A robot's spine is an aluminium box tube, 70 × 25 with 4 mm walls, bolted by its front wall to the foot of the waist drive. A part inside the tube must back up that wall. Five a year.

Datum is the middle of the joint, 31 mm above the tube's open lower end:
- The front wall has holes for M6 screws 24 to each side. The drive's threads lie behind them.
- A 5 mm dowel at the middle stands 1 mm into the tube.
- The rear wall has 11 mm holes opposite the screws, through which they are put in.
- The drive's foot reaches 14 above the screws' line and 10 below it.
- Leaning forward, the trunk bends the joint about that line with up to 60 N m, pressing on the foot's upper edge.

Screw heads bearing on a 4 mm wall would bend it, and screws through both walls would squeeze the tube. A solid block between heads and front wall avoids both.

The tube is 62 × 17 inside. The block is 61 wide and 16 thick, so it slides in from the lower end with 1 mm to spare, and it is 36 high, which covers the foot's 24 with some wall beyond each edge. It goes in before the tube is set on the drive, since the dowel's end would take up that 1 mm. I mill it from 6061-T6; the corners have a 3 mm radius.

Three 6.6 mm holes go through it: two for the screws, and one in the middle that clears the dowel's end. An M6 × 30 passes 20 mm of wall and block and has 10 mm of thread in the drive. The bending load adds 60 / 0.014 / 2 = 2.1 kN to each screw, well within an M6's preload.

The model, in FreeCAD:

```python
"""Spine block. Clamps the tube's front wall to the waist drive over its whole width; the screws' heads pass the rear wall.

Drawn lying flat about the joint's middle: x across the tube, y along it, and z = 0 on the inside of the front wall.
"""

import FreeCAD as App
import Part
from FreeCAD import Vector

CLEARANCE = {2: 2.4, 2.5: 2.9, 3: 3.4, 4: 4.5, 5: 5.5, 6: 6.6, 8: 8.4}
SPINE_WIDE = 70
SPINE_DEEP = 25
SPINE_WALL = 4
SPINE_BLOCK = (SPINE_WIDE - 2 * SPINE_WALL - 1, 36, SPINE_DEEP - 2 * SPINE_WALL - 1)
DRIVE_FOOT_SCREW = 24

SPINE_BLOCK_HOLES = [
    Part.makeCylinder(CLEARANCE[6] / 2, SPINE_BLOCK[2] + 2, Vector(s * DRIVE_FOOT_SCREW, 0, -1))
    for s in (-1, 0, 1)
]

block = Part.makeBox(*SPINE_BLOCK, Vector(-SPINE_BLOCK[0] / 2, -SPINE_BLOCK[1] / 2, 0))
upright = [e for e in block.Edges if e.BoundBox.ZLength > SPINE_BLOCK[2] / 2]
block = block.makeFillet(3, upright)
block = block.cut(SPINE_BLOCK_HOLES)

result = block
Part.show(result)
```
